Left longitudinal beam of a spraying drone's frame. Datum: the beam's middle.

- **Ends:** butts on corner nodes 150 mm ahead and behind. Their spigots are 25.4 × 55.4 mm, corner radius 4.2 mm, 34 mm long, with M6 threads from the outer side 17 mm in, 22 mm above and below the middle.
- **Outer side:** two arm clips, centred 96 mm ahead and 30 mm behind. Each has two M5 screws 32 mm apart, on a line that rises 18° to the rear.
- **Inner side:** battery guide, M5, 106 mm behind, 21 mm up and down.
- **Top:** weighing module, M4, 22 mm ahead and behind. Its 3 mm lead enters between them, 5 mm outboard, and is drawn in with a plug 9.5 mm across on its end.
- **Across:** an M5 tank pin, 36 mm ahead and 22 mm down.
- **Inside:** power leads run the full length. An 8 mm hose and a 4.5 mm lead enter from below, 80 mm behind, through a rubber grommet for a 23 mm hole.
- **Load:** 308 N of rotor lift at each end, 588 mm from the middle.
- **Environment:** fertiliser, daily washing.
- **Need:** 500 a year.

The beam must be hollow for the leads and stiff in the upright direction, so I take 30 × 60 × 2.5 mm 6061-T6 box section, sawn to 300 mm.

Stock tube is not accurate inside. Each mouth is therefore milled to 25.6 × 55.6 mm, 35 mm deep. That leaves 0.1 mm a side for epoxy round the spigot and a 2.2 mm wall. Holes of 6.6 mm pass the M6 screws.

A 2.5 mm wall is thin for threads, so the fittings' holes are sized for rivet nuts: 7 mm for M5 and 6 mm for M4. The tank pin has a nut hole outside and a 5.5 mm hole inside.

The hole for the weighing module's lead is 10 mm, because the lead is drawn in with its 9.5 mm plug on. A hole of 8 mm would pass the 3 mm lead, but is 1.5 mm too small for the plug.

The 23 mm hole for hose and lead makes the weakest section. There the lift gives 308 N × 0.508 m = 156 N m over about 4,000 mm³, or 39 MPa, far below yield. Anodising protects the metal from fertiliser.

CAD program (build123d, mm):

```python
"""Side rail left."""

from collections import namedtuple
from build123d import *

CUT = Mode.SUBTRACT
UP, DOWN = (0, 0, 1), (0, 0, -1)
FLIP = Rot(180, 0, 0)
SIDES = (1, -1)
Drilled = namedtuple("Drilled", "at along d depth tapped", defaults=[False])


def spot(place, *point):
    return (place * Pos(*point)).position


def way(place, *direction):
    return spot(place, *direction) - place.position


ROTOR_X, ROTOR_Y, ARM_SWEEP = 640, 588, 38
FRAME_Z, ARM_STEP = 668, 14  # the front arms lie a step above the rails' middle, the rear ones a step below
RAIL_X = 155
RAIL_W, RAIL_H, RAIL_WALL = 30, 60, 2.5
RAIL_END = 150
RAIL_OUT = RAIL_X + RAIL_W / 2
SPIGOT_L = 34
SPIGOT_SCREW_Z = 22
MOUTH_W, MOUTH_H, MOUTH_R, MOUTH_L = 25.6, 55.6, 4.2, SPIGOT_L + 1  # the beams' ends are milled to size inside
RIVET_NUTS = {4: (6, 10, 6), 5: (7, 12, 7)}  # body, length, thread length
TANK_PIN_AT = (-36, -22)
HOSE_PORT_Y, HOSE_PORT_D, LANE_X = 80, 23, 5
SCALE_PORT_D = 10  # passes the plug on the weighing module's lead
PIN_LEAN, PIN_REACH, PIN_OFFSET, PIN_AHEAD = 11, 550, 40, 14
FOLD = 128
TUBE_ROOT = -PIN_REACH - PIN_AHEAD
CLIP_YS = (5, 65)
CLIP_SCREW_Z = 16
SCALE_PITCH = 44
BATTERY_Y = 106
GUIDE_SCREW_Z = 21


def other_side(place):
    """The place across the craft's middle plane, for a piece mirrored about its own XY plane."""
    across = lambda v: Vector(-v.X, v.Y, v.Z)
    return Plane(across(place.position), across(way(place, 1, 0, 0)), -across(way(place, *UP))).location


def corners(place):
    """From a place at the front left corner: front left, front right, rear left, rear right."""
    rear = Pos(0, 0, FRAME_Z) * FLIP * Pos(0, 0, -FRAME_Z) * place
    return [place, other_side(place), rear, other_side(rear)]


ARMS = [Plane(p.position, way(p, 1, 0, 0), UP).location for p in corners(Pos(ROTOR_X, -ROTOR_Y, FRAME_Z + ARM_STEP) * Rot(0, 0, -ARM_SWEEP))]
HINGE = ARMS[0] * Pos(TUBE_ROOT, 0, 0) * Rot(0, PIN_LEAN, 0) * Pos(PIN_AHEAD, PIN_OFFSET, 0)
FOLDED = HINGE * Rot(0, 0, FOLD) * HINGE.inverse() * ARMS[0]
FOLDED_WAY = way(FOLDED, 1, 0, 0)
JAWS = [Plane(FOLDED.position + FOLDED_WAY * ((y - FOLDED.position.Y) / FOLDED_WAY.Y), (1, 0, 0), (0, FOLDED_WAY.Y, FOLDED_WAY.Z)).location for y in CLIP_YS]
CLIPS = corners(JAWS[0])[:2] + corners(JAWS[1])[2:]


def rod(at, along, d, length, end_d=None):
    plane = Plane(at, z_dir=along)
    return Solid.make_cone(d / 2, end_d / 2, length, plane) if end_d else Solid.make_cylinder(d / 2, length, plane)


def drills(holes):
    """The room that drilled and tapped holes take."""
    return [rod(Vector(h.at) - Vector(h.along), h.along, h.d, h.depth + 1) for h in holes]


def nut_hole(at, along, size):
    return Drilled(at, along, RIVET_NUTS[size][0], 4)


def rail_holes(side):
    holes = [Drilled((RAIL_W / 2, end * (RAIL_END - SPIGOT_L / 2), z * SPIGOT_SCREW_Z), (-1, 0, 0), 6.6, 4) for end in SIDES for z in SIDES]
    for clip in CLIPS[::2]:
        holes += [nut_hole(tuple(spot(clip, *clip_foot(clip), s * CLIP_SCREW_Z) - Vector(RAIL_X, 0, FRAME_Z)), (-1, 0, 0), 5) for s in SIDES]
    holes += [nut_hole((-RAIL_W / 2, BATTERY_Y, s * GUIDE_SCREW_Z), (1, 0, 0), 5) for s in SIDES]
    holes += [nut_hole((0, s * SCALE_PITCH / 2, RAIL_H / 2), DOWN, 4) for s in SIDES]
    holes += [nut_hole((RAIL_W / 2, *TANK_PIN_AT), (-1, 0, 0), 5), Drilled((-RAIL_W / 2, *TANK_PIN_AT), (1, 0, 0), 5.5, 4)]
    holes += [Drilled((0, HOSE_PORT_Y, -RAIL_H / 2), UP, HOSE_PORT_D, 4), Drilled((LANE_X, 0, RAIL_H / 2), DOWN, SCALE_PORT_D, 4)]
    return [h._replace(at=(side * h.at[0], *h.at[1:]), along=(side * h.along[0], *h.along[1:])) for h in holes]


def clip_foot(place):
    """Where the clip meets the middle of the rail, from its jaw."""
    return RAIL_OUT - place.position.X, round((FRAME_Z - place.position.Z) / way(place, 0, 1, 0).Z)


plane = Plane.XZ
half_length = RAIL_END
holes = rail_holes(1)

with BuildPart() as beam:
    with BuildSketch(plane):
        Rectangle(RAIL_W, RAIL_H)
        Rectangle(RAIL_W - 2 * RAIL_WALL, RAIL_H - 2 * RAIL_WALL, mode=CUT)
    extrude(amount=half_length, both=True)
    for s in SIDES:
        with BuildSketch(plane.offset(s * half_length)):
            RectangleRounded(MOUTH_W, MOUTH_H, MOUTH_R)
        extrude(amount=-s * MOUTH_L, mode=CUT)
    add(drills(holes), mode=CUT)

result = beam.part
```
